Four of these stand between two aluminium plates of a steering drive. A pinion runs in one bearing in each plate, so the pillars must hold the plates parallel, 38 apart, and in line with each other. The lower plate is 6 thick with 10 mm holes right through; the upper has 10 mm recesses, 5 deep, in its underside. An M6 screw passes down through each pillar into the frame below and is set to 8 N m, a clamp of about 6.7 kN. The nearest moving thing is a gear, whose tips pass 15 from the pillar's axis. Dry, inside a closed box. Twenty a year.

Screws in clearance holes would let the plates shift, and the pinion's bearings with them. So each pillar gets a spigot of 9.98 at both ends, a close fit in the 10 mm holes. The spigots are 4 long, shorter than hole and recess, so that the shoulders always seat first and set the 38 mm.

It is turned from 6061-T6 bar, 14 in diameter, which keeps 8 clear of the gear. The bore is 6.6 for the screw. The weakest place is the shoulder: between the spigot and the chamfered edge, 62 mm² carry 6.7 kN, or 107 MPa, which the plates' aluminium stands without a dent. The body itself sees 56 MPa.

Both ends are alike, so it can't be fitted upside down. In the dry box it needs no coating, which could upset the fit.

The model, in CadQuery:

```python
"""Gear pillar."""

import cadquery as cq

CLEAR = {3: 3.4, 4: 4.5, 5: 5.5, 6: 6.6, 8: 8.5}
SLIDE = 0.02  # off the diameter of each spigot, which is pushed by hand into its plate
DECK_Z = 450
COLUMN_TOP = 494
CASE_Z = COLUMN_TOP + 2
BASE_T = 6
PILLAR_D = 14
PILLAR_SPIGOT = (10, 4)
SHEET = 2
FLOOR_TOP = DECK_Z + SHEET


def spin(points):
    """Revolves a half section of (radius, height) about z."""
    return cq.Workplane("XZ").polyline(points).close().revolve(360, (0, 0), (0, 1))


BASE_TOP = FLOOR_TOP + BASE_T

r, spigot, length = (PILLAR_SPIGOT[0] - SLIDE) / 2, PILLAR_SPIGOT[1], CASE_Z - BASE_TOP
end = [(CLEAR[6] / 2, -spigot), (r - 0.4, -spigot), (r, 0.4 - spigot), (r, 0), (PILLAR_D / 2 - 0.3, 0), (PILLAR_D / 2, 0.3)]
pillar = spin(end + [(x, length - z) for x, z in reversed(end)])

result = pillar
```
